A 50 mm ball screw runs at up to 2,600 rpm inside a hollow steel rod, and its far end needs support or it will whip. The tip carries a 6205 bearing, 52 mm outside and 15 mm wide. Design the carrier between that bearing and the rod's honed 80 mm bore. The rod does not turn but slides over the carrier at up to 0.7 m/s, and the air shut in the rod has to get past. The bearing must stay in place axially. Expect a thin film of grease and up to 40 K of warming. Sixty a year.

Sliding on a steel bore with little grease suits acetal, turned from bar. The outside is 79.5 mm. Over 40 K it grows about 0.35 mm, so the 0.5 mm of play never closes.

The ring is 25 mm long. The bearing presses into a 51.94 mm seat against a shoulder with a 46 mm bore, and a circlip in a 55 mm groove holds it from the other side. The press is for a cold ring only: over 40 K the seat grows about 0.2 mm more than the bearing, so the 0.06 mm is gone after some 12 K and ends as 0.14 mm of play. The shoulder and the circlip still keep the bearing in place axially, and with the play left outside the ring the screw's tip has less room than when cold.

Six 5 mm holes on a 67 mm circle let the air through. They leave 3.5 mm of wall to the circlip groove and 3.75 mm to the outside. At full speed the rod displaces about 3.5 litres a second; the gap round the ring is thin and mostly closes when warm, so the holes must pass it alone. That is roughly 30 m/s, which builds up little pressure, under 1 kPa.

The model, in build123d:

```python
"""Tip ring."""

import math
from build123d import *

EDGE = 1  # chamfer on turned edges


def circle(diameter, count, start=0):
    """Evenly spaced places on a bolt circle."""
    turns = [math.radians(start + 360 * k / count) for k in range(count)]
    return [(diameter / 2 * math.cos(a), diameter / 2 * math.sin(a)) for a in turns]


TIP_OD = 52
TIP_W = 15
TIP_RING_D, TIP_RING_L, TIP_RING_PRESS, TIP_RING_SEAT = 79.5, 25, 0.06, 5
BORE_CLIP_D = 55
BORE_CLIP_GROOVE = 2.15
TIP_VENTS, TIP_VENT_D = circle(67, 6), 5  # the air in the rod passes the ring
HIGH = (Align.CENTER, Align.CENTER, Align.MAX)
TIP_RING_OUTSIDE = (0, (TIP_RING_D, TIP_RING_L))
TIP_RING_INSIDE = (0, (TIP_OD - TIP_RING_PRESS, TIP_RING_SEAT - BORE_CLIP_GROOVE), (BORE_CLIP_D, TIP_RING_SEAT), (TIP_OD - TIP_RING_PRESS, TIP_RING_SEAT + TIP_W),
                   (TIP_OD - 6, TIP_RING_L))


def contour(steps, inside=False, ends=(True, True)):
    """The corners (radius, z) of a turned outside or bore; each edge that stands out by 2 mm or more is chamfered."""
    start, *steps = steps
    way, corners = 1 if inside else -1, []
    for k, (diameter, end) in enumerate(steps):
        cuts = []
        for other, free in ((k - 1, ends[0]), (k + 1, ends[1])):
            drop = way * (steps[other][0] - diameter) / 2 if 0 <= other < len(steps) else 4 * EDGE * free
            cuts.append(EDGE if drop >= 4 else EDGE / 2 if drop >= 2 else 0)
        r = diameter / 2
        corners += [(r + way * cuts[0], start), (r, start + cuts[0])] if cuts[0] else [(r, start)]
        corners += [(r, end - cuts[1]), (r + way * cuts[1], end)] if cuts[1] else [(r, end)]
        start = end
    return corners


def to_axis(corners):
    """The sketch between a contour and the axis, to be revolved about z."""
    return Face(Wire.make_polygon([(r, 0, z) for r, z in [(0, corners[0][1]), *corners, (0, corners[-1][1])]]))


def half_section(steps, inside=False, ends=(True, True)):
    return to_axis(contour(steps, inside, ends))


def drilled(face, places, diameter, depth):
    """Holes that go down from a face."""
    with Locations(face), Locations(*places):
        Cylinder(diameter / 2, depth, align=HIGH, mode=Mode.SUBTRACT)


def level(z, way=1):
    """The face at height z that looks up or down."""
    return Plane((0, 0, z), x_dir=(1, 0, 0), z_dir=(0, 0, way))


with BuildPart() as ring:
    revolve(half_section(TIP_RING_OUTSIDE), Axis.Z)
    revolve(half_section(TIP_RING_INSIDE, inside=True), Axis.Z, mode=Mode.SUBTRACT)
    drilled(level(TIP_RING_L), TIP_VENTS, TIP_VENT_D, TIP_RING_L)

result = ring.part
```
